Please close off the two ends of a 4 m machine bed. The piece hides the beam ends and holds the last frame of a pleated cover, which pulls only lightly. People will kick it and lean on it: allow 1 kN anywhere.

Heights are from the floor and widths from the bed's centreline. Two beams end here, with welded faces between 140 and 310 mm high. Four M20 studs stick out of them at ±290 mm, at heights of 177 and 273. The cover's section is 760 mm wide and its roof is at 400. Its frame lies against the inner side and has M5 threads at ±362, at heights of 359 and 388. Chips and coolant mist are normal. We build 100 beds a year, so 200 pieces.

One flat plate can cover both the beams and the end of the pleated cover: 760 mm wide, from 135 to 400 mm above the floor. I make it of 15 mm S235, cut by laser. Between the stud columns, 580 mm apart, a 1 kN push bends it by 1,000 x 580³/(48 x 210,000 x 74,500) = 0.26 mm, so it needs no folds or ribs. The cost of that simplicity is weight, about 24 kg.

The stud holes are 22 mm, which lets the plate go over four studs whose welded seats are never exactly in place. The four 5.5 mm holes for the cover's frame are smaller than the plate is thick, so they are drilled in a jig. Hands and shins meet this piece. Its edges are broken by 0.3 mm with a brush before powder coating, which also helps the coat to hold there.

The model, in OpenSCAD:

```openscad
// End plate.

$fn = 96;

CLEARANCE_5 = 5.5;  // ISO 273 medium
CLEARANCE_20 = 22;
EDGE_BREAK = 0.3;
BED_W = 760;
DECK = 400;
END_T = 15;
END_Z = 135;
BEAM_Z = 225;
END_STUD_Y = 290;
END_STUD_PITCH = 96;
SKIRT_Z = 349;
FRAME_W = 36;
CORNER_R = 3;
eps = 0.01;

FRAME_SCREWS = [
    for (side = [-1, 1], z = [SKIRT_Z + 10, DECK - 12])
        [side * (BED_W / 2 - FRAME_W / 2), z]
];
END_STUDS = [
    for (y = [-1, 1] * END_STUD_Y, z = [-1, 1] * END_STUD_PITCH / 2)
        [y, BEAM_Z + z]
];

module outline(inset = 0) {
    translate([0, (END_Z + DECK) / 2])
        offset(r = CORNER_R - inset)
            square([BED_W - 2 * CORNER_R, DECK - END_Z - 2 * CORNER_R], center = true);
}

module end_plate_blank() {
    hull() {
        linear_extrude(END_T)
            outline(EDGE_BREAK);
        translate([0, 0, EDGE_BREAK])
            linear_extrude(END_T - 2 * EDGE_BREAK)
                outline();
    }
}

module holes(d, at) {
    for (p = at)
        translate([p.x, p.y, -eps])
            cylinder(d = d, h = END_T + 2 * eps);
}

// Drawn flat, then stood up across the end of the bed
rotate([90, 0, 90])
    difference() {
        end_plate_blank();
        holes(CLEARANCE_20, END_STUDS);
        holes(CLEARANCE_5, FRAME_SCREWS);
    }
```
